A prosthetic hand plugs into a 40 mm quick-release coupling, which sits in the bore of an aluminium wrist ring, 40 mm inside and 49 mm outside. Coupling and ring end flush at the front, and this part must keep the coupling from coming out there. The hand's plug passes through it with a 36 mm flange that turns by hand and ends 2.9 mm ahead of the flush face; the hand's covers begin 11.6 mm ahead of that face. Five radial M3 holes cross the wrist ring's wall 2.9 mm behind the face, at 114, 138, 166, 256 and 346 degrees from the little-finger side toward the back of the hand. Fingertips pressed on a table bend the coupling with up to 3.5 N m. It is in plain sight, and 200 are needed a year.

The part has to overlap the coupling and still clear the turning flange. A bore of 36.6 mm does both: it leaves 0.3 mm round the flange and covers 1.7 mm of the coupling's edge. The outside follows the wrist ring at 49 mm. I turn it from 7075 tube, drill it, mill the notches and anodise it black.

3.5 N m across 40 mm is about 88 N at one edge, so six M2 screws hold it, on a radius of 21.8 mm in the wrist ring's 4.5 mm wall. They stand at 93, 127 and 152 degrees and opposite, which puts them at least 11 degrees from every radial hole. The ring is 2.6 mm thick. Counterbores 1.3 mm deep leave 1.3 mm under the heads, which end level with the plug's flange. Two 2 mm notches open into the bore.

The part in CadQuery (millimetres):

```python
"""Face ring.

Its back, at z = -2.6, lies on the flush face of coupling and wrist ring, and its front is at z = 0.
z points toward the hand, x to the little-finger side and y to the back of the hand.
"""

import math
import cadquery as cq

RING_D = 49
FACE_RING_T = 2.6
FACE_RING_BORE = 36.6
FACE_SCREW_R, FACE_SCREW_ANGLES, FACE_SCREW_SUNK = 21.8, [a + half for half in (0, 180) for a in (93, 127, 152)], 1.3
FACE_NOTCH_D, FACE_NOTCH_ANGLES = 2, (82, 101)


def polar(r, degrees):
    return r * math.cos(math.radians(degrees)), r * math.sin(math.radians(degrees))


def face_notches():
    return [polar(FACE_RING_BORE / 2 - 0.3, angle) for angle in FACE_NOTCH_ANGLES]


holes = [polar(FACE_SCREW_R, a) for a in FACE_SCREW_ANGLES]
ring = (
    cq.Workplane("XY")
    .circle(RING_D / 2)
    .circle(FACE_RING_BORE / 2)
    .extrude(-FACE_RING_T)
    .faces(">Z")
    .edges()
    .chamfer(0.3)
    .faces(">Z")
    .workplane(origin=(0, 0, 0))
    .pushPoints(holes)
    .cboreHole(2.2, 4.2, FACE_SCREW_SUNK)
    .faces(">Z")
    .workplane(origin=(0, 0, 0))
    .pushPoints(face_notches())
    .hole(FACE_NOTCH_D)
)

result = ring
```
